A plush dog wags its tail whenever its head nods. This part turns the one motion into the other.

Take as datum the front of a straight rocking axis, which rises 10° toward the rear. Two fixed plastic ribs, each 1.9 mm thick at the shaft with a 4.25 mm hole, carry the part at 10 and 52 mm along the axis. Each rib is split through the axis, half in each side shell of the body, so the part is laid in from the side before the shells are closed. At the datum, a fork with a 4.2 mm slot moves up and down by 4.1 mm each way, 12 mm to the right of the axis. The tail stands at 63 mm, square to the axis. Its core is a coil spring with a 3.9 mm bore, 0.8 mm wire and 58 mm length, which must be held firmly at its foot, 2.2 mm above the axis.

The tail weighs about 10 g and wags at 2 Hz; children will bend and pull it. The part must not wander along its axis. 100,000 a year.

The fork's 4.1 mm on a 12 mm arm gives asin(4.1/12) = 20° of wag each way. The fork swings while the arm rocks, so the arm ends in a 4 mm ball, which stays free in the 4.2 mm slot at any angle.

The shaft is 4 mm in the ribs' 4.25 mm holes. Two collars, 6.4 mm across, stand 0.45 mm clear on either side of the rear rib and hold the part endwise. The front rib is left free, so the distance between ribs doesn't matter.

At the rear an 8 mm disc forms the spring's seat. A spigot rises 8.8 mm from it, 4.2 mm in diameter at the top and, with its draft, 4.35 mm at the foot. That is 0.3 to 0.45 mm more than the spring's bore, so the spring is wound on and its coils bite.

Nylon gives that grip without cracking and runs well in the ribs. The part is moulded in one piece, parted along the shaft, with a 2 mm core hole up the thick disc.

The part in FreeCAD (millimetres):

```python
"""Tail follower. A rocking shaft along x, drawn level, with the datum at the origin: the fork works its ball, and the tail's spring is wound onto its spigot, into which the coils bite."""

import math
import FreeCAD as App
import Part
from FreeCAD import Vector

TAIL_ARM = 12
TAIL_SHAFT = 63
WALL = 1.6
LEAD = 0.4
PIN_D = 4
BALL_D = 4
TAIL_BEARINGS = (10, 52)
TAIL_SEAT = 2
TAIL_SPIGOT = (4.2, 9)


def peg(at, d, root, tip, draft=0.5, lead=0):
    """A round post or hole along z, of diameter d at its tip, that widens toward its root; lead chamfers a post's tip."""
    length = tip - root
    radius = lambda z: d / 2 + (length - z) * math.tan(math.radians(draft))
    shoulder = length - lead
    post = Part.makeCone(radius(0), radius(shoulder), shoulder, Vector(*at, root))
    if lead:
        post = post.fuse(Part.makeCone(radius(shoulder), d / 2 - lead, lead, Vector(*at, tip - lead)))
    return post


X = Vector(1, 0, 0)
Y = Vector(0, 1, 0)

follower = Part.makeCylinder(PIN_D / 2, TAIL_SHAFT + 1, Vector(-3, 0, 0), X)
parts = []
for side in (-1, 1):
    parts.append(Part.makeCylinder(3.2, WALL, Vector(TAIL_BEARINGS[1] + side * 2.2 - WALL / 2, 0, 0), X))
parts.append(Part.makeCone(1.6, 1.1, TAIL_ARM, Vector(0, 0, 0), Y))
parts.append(Part.makeSphere(BALL_D / 2, Vector(0, TAIL_ARM, 0), Y))
for z in (-TAIL_SEAT - 0.2, 0):
    parts.append(Part.makeCylinder(4, TAIL_SEAT + 0.2, Vector(TAIL_SHAFT, 0, z)))
parts.append(peg((TAIL_SHAFT, 0), TAIL_SPIGOT[0], TAIL_SEAT, TAIL_SEAT + TAIL_SPIGOT[1], lead=2 * LEAD))
follower = follower.multiFuse(parts)
follower = follower.cut(peg((TAIL_SHAFT, 0), 2, -TAIL_SEAT - 0.2, TAIL_SEAT))

result = follower
Part.show(result)
```
